This part ties a gearmotor, a wheel's two bearings and the side of a sealed mower chassis together. From the gearbox's face outward, it meets a shoulder 27.94 mm across and 2 high, four M4 threads on a 35 mm circle at 45°, bearings of 28 mm outside diameter at 16 to 24 and 27 to 35, held between the spindle's 16 mm collar and a circlip 15.6 mm across at 35 to 36, a 28 × 7 mm shaft seal at 37 to 44, and at 44 to 45 seal washers 7 mm across, under the heads of four M4 × 50 screws; the chassis has a 45 mm opening, four bosses for 3.9 mm screws at ±24 and ±17 mm that end at 20, and round the opening a gasket 50.4 mm across. The wheel puts 220 N across the axis at 59 mm and the motor reacts with 5 N m, outdoors in the wet; 60,000 a year.

The bearings must line up, and the piece must not rust, so it is moulded in 30% glass-filled nylon and its seats are then bored. As moulded they would have draft.

One barrel, 44 mm long, holds everything on one axis. A rib 3 mm wide between the bearings stops both outer rings and clears the inner ones. The seats are 27.96 mm, a light press for the bearings, and the same bore centres the gearbox and takes the seal. In the wet the nylon swells by about 0.2%, or 0.06 mm across the seats, and the 0.04 mm of press is lost. The bearings still stay in place: the spindle's collar and circlip hold them to the rib, and the wheel's load does not turn round the outer rings.

Four lobes along the barrel carry long M4 screws into the gearbox, and still pass the 45 mm opening. A flange 4 mm thick lands on the chassis bosses and presses the gasket. The wheel's 220 N at 39 mm from that face pulls about 125 N on each of the two most loaded screws, as the rows are 34 mm apart.

The weak point is creep: the M4 screws clamp 44 mm of nylon and will lose some preload.

CAD program (CadQuery, mm):

```python
"""Bearing housing."""

import math
import cadquery as cq

DRAFT, RIB_DRAFT = 1, 0.6
SCREW_CLEAR = 4.3
MOTOR_CIRCLE = 35
BEARING_D, BEARING_W, BEARINGS_Z = 28, 8, (16, 27)  # 6001
HOUSING_L = 44
HOUSING_FLANGE = (20, 24)
PAD_HOLE = 45
PAD_SCREWS = [(x, y) for x in (-24, 24) for y in (-17, 17)]


def polar(radius, angle):
    return radius * math.cos(math.radians(angle)), radius * math.sin(math.radians(angle))


def boss(x, y, tip, root, d):
    """A boss or core pin that is d across at its tip."""
    height = abs(root - tip)
    root_radius = d / 2 + height * math.tan(math.radians(RIB_DRAFT))
    return cq.Solid.makeCone(d / 2, root_radius, height, cq.Vector(x, y, tip), cq.Vector(0, 0, root - tip))


def pad_plan():
    x, y = PAD_SCREWS[-1]
    return cq.Sketch().rect(2 * (x + 6), PAD_HOLE + 10).vertices().fillet(9)


BEARING_SEAT, SHOULDER_Z = BEARING_D - 0.04, (BEARINGS_Z[0] + BEARING_W, BEARINGS_Z[1])

(low, high), seat = HOUSING_FLANGE, BEARING_SEAT / 2
bore = [
    (0, 0),
    (seat + 0.5, 0),
    (seat, 0.7),
    (seat, SHOULDER_Z[0]),
    (seat - 1.6, SHOULDER_Z[0]),
    (seat - 1.5, SHOULDER_Z[1]),
    (seat, SHOULDER_Z[1]),
    (seat, HOUSING_L - 0.7),
    (seat + 0.5, HOUSING_L),
    (0, HOUSING_L),
]
lobes = [polar(MOTOR_CIRCLE / 2, angle) for angle in (45, 135, 225, 315)]

housing = (
    cq.Workplane("XY", origin=(0, 0, low))
    .placeSketch(pad_plan())
    .extrude(high - low, taper=DRAFT)
    .faces(">Z")
    .workplane(origin=(0, 0, high))
    .pushPoints(PAD_SCREWS)
    .hole(SCREW_CLEAR)
)
for end in (0, HOUSING_L):
    housing = housing.union(cq.Workplane(obj=boss(0, 0, end, low, BEARING_D + 5.4)))
    for x, y in lobes:
        housing = housing.union(cq.Workplane(obj=boss(x, y, end, low, 8.4)))

housing = housing.cut(cq.Workplane("XZ").polyline(bore).close().revolve(360, (0, 0, 0), (0, 1, 0)))
for end in (0, HOUSING_L):
    for x, y in lobes:
        housing = housing.cut(cq.Workplane(obj=boss(x, y, low, end, 4.2)))

result = housing
```
